- Supports a cable clip where a robot's harness comes round the elbow and crosses on to the casing.
- Casing: a flat machined face with two M5 threads, 42 mm apart on a level line. Datum: the left thread.
- The 19 mm harness must run square to that face, with its centre 18.5 mm right of the datum and 28.3 mm above it.
- Clip: 15 mm wide, centred 38 mm out from the face, band 2.8 mm thick, with an M6 screw 19.5 mm to the right of the harness's centre.
- The lower arm sweeps past 53 mm out from the face.
- The harness flexes at every stroke; allow 100 N on the clip.
- Oil mist. 600 a year.

The clip needs a shelf that stands out square from the casing, so an angle with one fold does the job. Its upper face lies 16 mm above the screws: half the 19 mm bundle and the 2.8 mm band then bring the harness to 28.3.

The shelf reaches 49.5 mm out. That supports the whole clip, whose far edge is at 45.5, and stays 3.5 mm short of the passing arm.

In 3 mm S235, 55 mm wide, 100 N at 38 mm gives 3.8 N·m, or 46 MPa at the fold. Three millimetres is too thin for a good M6 thread, so the shelf has an 8.7 mm hole for a self-clinching nut. The two 5.5 mm foot holes lie 10 mm from where the bend begins, which keeps the screw heads on flat metal. Blank and foot holes are laser-cut; the nut's hole is drilled in a jig.

CAD program (FreeCAD, mm):

```python
"""Elbow bracket. The origin lies on the casing's face, 28 right of the left thread and 16 above it; x runs right, y up and z out from the casing."""

import math
import FreeCAD as App
import Part
from FreeCAD import Vector

BEND_K = 0.38
CLEAR = {3: 3.4, 4: 4.5, 5: 5.5, 6: 6.6, 8: 9, 10: 11, 12: 13.5, 16: 18}


def grid(us, vs):
    return [(u, v) for u in us for v in vs]


def allowance(t):
    """The length of blank that a square fold takes."""
    return math.pi / 2 * (1 + BEND_K) * t


CLINCH = {4: (5.4, 7.9, 2), 6: (8.7, 11, 4)}  # self-clinching nuts: hole, body, height
ELBOW_BRACKET_FOOT = grid((-28, 14), (-16,))
BRACKET = {"t": 3, "outline": (-35, 20, -24, 44, 4), "fold": -6}  # its shelf carries a clip
BRACKET_HOLE = {"at": 0, "spot": (10, 38), "d": CLINCH[6][0], "depth": 4}


def fold(sheet):
    """A flat blank on z = 0 with its flange turned up square at the fold, inside radius t."""
    t, at = sheet["t"], sheet["fold"]
    u0, u1, v0, v1, r = sheet["outline"]
    back = at + 2 * t
    top = 2 * t + v1 - at - allowance(t)

    def p(y, z):
        return Vector(u0, y, z)

    def on_bend(radius):
        return p(at + radius * math.sqrt(0.5), 2 * t - radius * math.sqrt(0.5))

    section = Part.Wire([
        Part.LineSegment(p(v0, 0), p(at, 0)).toShape(),
        Part.Arc(p(at, 0), on_bend(2 * t), p(back, 2 * t)).toShape(),
        Part.LineSegment(p(back, 2 * t), p(back, top)).toShape(),
        Part.LineSegment(p(back, top), p(back - t, top)).toShape(),
        Part.LineSegment(p(back - t, top), p(back - t, 2 * t)).toShape(),
        Part.Arc(p(back - t, 2 * t), on_bend(t), p(at, t)).toShape(),
        Part.LineSegment(p(at, t), p(v0, t)).toShape(),
        Part.LineSegment(p(v0, t), p(v0, 0)).toShape(),
    ])
    solid = Part.Face(section).extrude(Vector(u1 - u0, 0, 0))

    # The blank's four corners are the only edges as long as the sheet is thick
    corners = [e for e in solid.Edges if abs(e.Length - t) < 0.001]
    return solid.makeFillet(r, corners)


holes = [Part.makeCylinder(CLEAR[5] / 2, BRACKET["t"], Vector(u, v, 0)) for u, v in ELBOW_BRACKET_FOOT]
u, v = BRACKET_HOLE["spot"]
holes.append(Part.makeCylinder(BRACKET_HOLE["d"] / 2, BRACKET_HOLE["depth"], Vector(u, BRACKET_HOLE["at"], v), Vector(0, -1, 0)))

result = fold(BRACKET).cut(holes)
Part.show(result)
```
